The rear arms of a folding drone are hollow and open below. Once motor, wires and lamp are in, this part closes the opening; 120,000 are needed a year. Distances are from the arm's hinge axis, heights from the arm's main underside.

- Opening: 6.6 mm wide, ending in a round of 18.2 mm centred at 72.5 mm.
- The arm's underside is at height 1.8 mm out to 18.5 mm, and slopes to 0 at 22.5 mm. The hull passes 0.2 mm below the raised part, so nothing may stand proud.
- The wires leave the arm within 5.2 mm of the axis, where it must stay open.
- Arm bosses for 1.7 mm tapping screws end at height 2.6 mm, at 29, 51.5 and 66.2 mm. Heads are 3.2 mm across and 1.4 mm high.
- Ribs in the round end at height 1.2 mm.
- A lamp board, 14 × 4.2 mm, is stuck on the inside at 41.5 mm, with its back at height 1.2 mm.
- It carries no landing load, only handling.

With no load but handling, a thin plate will do. I make it 1.2 mm thick, which puts it flush with the arm when it rests on the ribs, and gives the lamp board its height. The plate follows the arm's step, so the hull can pass under the raised end.

The strip is 6.3 mm wide and the round 17.9 mm, about 0.15 mm clear on each side, so it drops in without force. It starts 5.2 mm from the hinge and leaves the wires' exit open.

At each screw a 5.7 mm boss rises to 2.6 mm to meet the arm's own. A 3.5 mm well takes the head flush, with 1.2 mm of plastic left under it. Between the screws at 29 and 51.5 mm the lamp board just fits.

It is injection moulded in 30% glass-filled nylon, which keeps a long thin strip stiff. All wells and holes lie along the mould's opening direction, so no slides are needed.

CAD program (build123d, mm):

```python
"""Rear arm cover."""

import math
from collections import namedtuple
from build123d import *

DRAFT = 0.7
CLEAR_D = 1.9
WELL_D = 3.6
Arm = namedtuple("Arm", "hinge heading fold length root ramp rise tongue lamp screws")
ARM_FOLD = 116
REAR_ARM = Arm((29, 43.5, 10.5), 32, -ARM_FOLD, 72.5, 1.8, (18.5, 22.5), (18.5, 24), 13.5, 41.5, (29, 51.5))
ARM_WIDTH = 9
ARM_WALL = 1.2
BARREL_D = 10.4
POD_D = 20.6
POD_SCREW = 6.3
COVER_WALL = 1.2
COVER_PLAY = 0.15
COVER_SEAT_Z = 1.4
FORWARD = Plane.XZ  # sections along the arm; heights on it run toward -y


def rect(x0, x1, y0, y1, *radius):
    return [(x1, y0, *radius), (x1, y1, *radius), (x0, y1, *radius), (x0, y0, *radius)]


def outline(corners, inset=0):
    """A face through corners (x, y) or (x, y, radius), its sides moved inward by inset."""
    points = [Vector(c[0], c[1]) for c in corners]
    sense = math.copysign(1, sum(a.cross(b).Z for a, b in zip(points, points[1:] + points[:1])))
    bends = []
    for k, corner in enumerate(corners):
        into, out = (points[k] - points[k - 1]).normalized(), (points[(k + 1) % len(points)] - points[k]).normalized()
        turn = math.atan2(into.cross(out).Z, into.dot(out))
        tip = points[k] + Vector(0, 0, sense).cross(into + out) * (inset / (1 + into.dot(out)))
        if len(corner) < 3:
            bends.append([tip])
            continue
        radius = max(corner[2] - inset * sense * math.copysign(1, turn), 0.2)
        reach = radius * math.tan(abs(turn) / 2)
        bends.append([tip - into * reach, tip + (out - into).normalized() * (radius / math.cos(turn / 2) - radius), tip + out * reach])
    edges = []
    for bend, following in zip(bends, bends[1:] + bends[:1]):
        if len(bend) == 3:
            edges.append(Edge.make_three_point_arc(*bend))
        edges.append(Edge.make_line(bend[-1], following[0]))
    return Face(Wire(edges))


def lofted(sections, plane=Plane.XY):
    """A ruled loft through (height, face) sections."""
    return Solid.make_loft([plane.offset(height) * face.outer_wire() for height, face in sections], ruled=True)


def pad(corners, start, end, draft=0, inset=0, plane=Plane.XY):
    """An extrusion of the outline from start to end, narrowing by its draft; a negative draft widens it."""
    if not draft:
        return Solid.extrude(plane.offset(start) * outline(corners, inset), plane.z_dir * (end - start))
    lean = abs(end - start) * math.tan(math.radians(draft))
    return lofted([(start, outline(corners, inset)), (end, outline(corners, inset + lean))], plane)


def turned(profile, at=(0, 0), plane=Plane.XY):
    """A revolve of (radius, height) corners about the plane's normal through at."""
    return plane * Pos(*at) * Solid.revolve(Plane.XZ * outline(profile), 360, Axis.Z)


def post(at, d, tip, root, draft=DRAFT, plane=Plane.XY):
    """A round boss or core that is d across at its tip and grows toward its root."""
    return turned([(0, tip), (d / 2, tip), (d / 2 + abs(root - tip) * math.tan(math.radians(draft)), root), (0, root)], at, plane)


def rod(at, d, start, end, plane=Plane.XY):
    return post(at, d, start, end, 0, plane)


def arm_profile(corners, reach=60):
    """An outline in (x, z), drawn right across an arm."""
    return pad(corners, -reach, reach, plane=FORWARD)


def under_arm(arm, lift=0):
    """All that lies under the arm's stepped underside."""
    shift = lift * math.tan(math.atan2(arm.root, arm.ramp[1] - arm.ramp[0]) / 2)
    return arm_profile([(-60, arm.root + lift), (arm.ramp[0] + shift, arm.root + lift), (arm.ramp[1] + shift, lift), (160, lift), (160, -60), (-60, -60)])


def cover_screws(arm):
    """Two screws in the strip, and one in the round."""
    return *arm.screws, arm.length - POD_SCREW


arm = REAR_ARM

half = ARM_WIDTH / 2 - ARM_WALL - COVER_PLAY
with BuildPart() as cover:
    with BuildSketch(Plane.XY.offset(-1)):
        add(outline(rect(BARREL_D / 2, arm.length, -half, half)))
        with Locations((arm.length, 0)):
            Circle(POD_D / 2 - ARM_WALL - COVER_PLAY)
    extrude(amount=10)
    add(under_arm(arm, COVER_WALL), mode=Mode.INTERSECT)
    add(under_arm(arm), mode=Mode.SUBTRACT)
    add([rod((x, 0), WELL_D + 2.1, 0.5, COVER_SEAT_Z + COVER_WALL) for x in cover_screws(arm)])
    add([rod((x, 0), WELL_D - 0.1, -1, COVER_SEAT_Z) + rod((x, 0), CLEAR_D, 0, 4) for x in cover_screws(arm)], mode=Mode.SUBTRACT)

result = cover.part
```
